Please design the side wall that keeps clips in single file on a vibrating track and carries its removable cover. The clips are 4.5 mm thick, 17 high and need 0.5 mm of side play.

Measure from the running bar's entry end (x), its centre (y) and the track plate (z). The bar is 12 mm square. Its side at y = 6 has M4 threads at z = 6, every 56 mm from x = 28 to 644. The opposite wall's face is at y = -3. The cover lies at z = 30, held by M5 knobs whose studs reach z = 22. Provide places at y = 7, x = 19, 75, 187, 299, 411, 523 and 635.

Light beams cross at z = 27, x = 118.5 and 488.5; leave 15 mm free either side along x. The bowl ends at x = -1.5, and beyond x = 678 the gripper needs the space. Exposed metal is earthed through its neighbours. We build 400 a year.

The bar is 12 mm wide but the clips need a 5 mm channel, so this wall has to reach over the bar. It is a 30 x 10 mm flat of 304 stainless, 652 mm long, with a rebate milled along its foot. The lower part is 6 mm thick and bolts against the bar's side; the upper part overhangs by 4 mm, to y = 2. The rebate is 12.2 mm high, which keeps the overhang 0.2 mm off the bar while the foot stands on the plate.

The 10 mm thickness leaves 2.5 mm of metal on each side of the M5 knob threads. These are 11 mm deep for 8 mm of stud.

At each beam the top is cut down by 5 mm over 38 mm, so the beam passes 2 mm above the cut.

Over the first 10 mm the channel face flares by 1.5 mm to gather clips from the bowl. Uncoated stainless keeps the earth path.

The part in CadQuery (millimetres):

```python
"""High guide."""

import cadquery as cq

PITCH = {4: 0.7, 5: 0.8, 6: 1}
TAP_DRILL = {4: 3.3, 5: 4.2, 6: 5}
CLEAR = {4: 4.5, 5: 5.5, 6: 6.6}
SINK_D = 9  # ISO 10642 M4
THREAD_DEPTH = 11  # blind M5 and M6 threads
BAR = 12
GUIDE_L, REBATE_H = 652, 12.2
LEAD_L = 10
LEAD_IN = 1.5
HIGH_T, HIGH_H, HIGH_REBATE = 10, 30, 4
HIGH_FACE = BAR / 2 - HIGH_REBATE + HIGH_T
GUIDE_PITCH = 56
GUIDE_SCREWS = [28 + GUIDE_PITCH * i for i in range(12)]  # from the entry; the last is countersunk
SENSOR_X, SENSOR_L, SENSOR_Z = (121, 492), 38, 25  # windows for light barriers
COVER_HOLES = [19 + GUIDE_PITCH * i for i in (0, 1, 3, 5, 7, 9, 11)]
KNOB_Y = HIGH_FACE - HIGH_T / 2


def drill_depth(d, depth):
    return depth + 2 * PITCH[d]


def tapped_hole(places, d, depth):
    return places.cboreHole(TAP_DRILL[d], d, depth, drill_depth(d, depth))


def guide(outer, inner, height):
    """A flat that stands beside the bar and overhangs it; outer and inner are the y of its faces."""
    rebate = cq.Workplane("XY").box(GUIDE_L, BAR, REBATE_H, centered=(False, True, False))
    windows = (
        cq.Workplane("XY", origin=(0, outer, SENSOR_Z))
        .pushPoints([(x, 0) for x in SENSOR_X])
        .box(SENSOR_L, 2 * HIGH_T, height, centered=(True, True, False))
    )
    side = cq.Workplane("ZX", origin=(0, outer, 0))
    return (
        cq.Workplane("XY")
        .polyline([(0, outer), (0, inner + LEAD_IN), (LEAD_L, inner), (GUIDE_L, inner), (GUIDE_L, outer)])
        .close()
        .extrude(height)
        .cut(rebate)
        .cut(windows)
        .copyWorkplane(side)
        .pushPoints([(BAR / 2, x) for x in GUIDE_SCREWS[:-1]])
        .hole(CLEAR[4])
        .copyWorkplane(side)
        .pushPoints([(BAR / 2, GUIDE_SCREWS[-1])])
        .cskHole(CLEAR[4], SINK_D, 90)
    )


flat = guide(HIGH_FACE, HIGH_FACE - HIGH_T, HIGH_H)
cover_holes = flat.copyWorkplane(cq.Workplane("XY", origin=(0, KNOB_Y, HIGH_H))).pushPoints(
    [(x, 0) for x in COVER_HOLES]
)

result = tapped_hole(cover_holes, 5, THREAD_DEPTH)
```
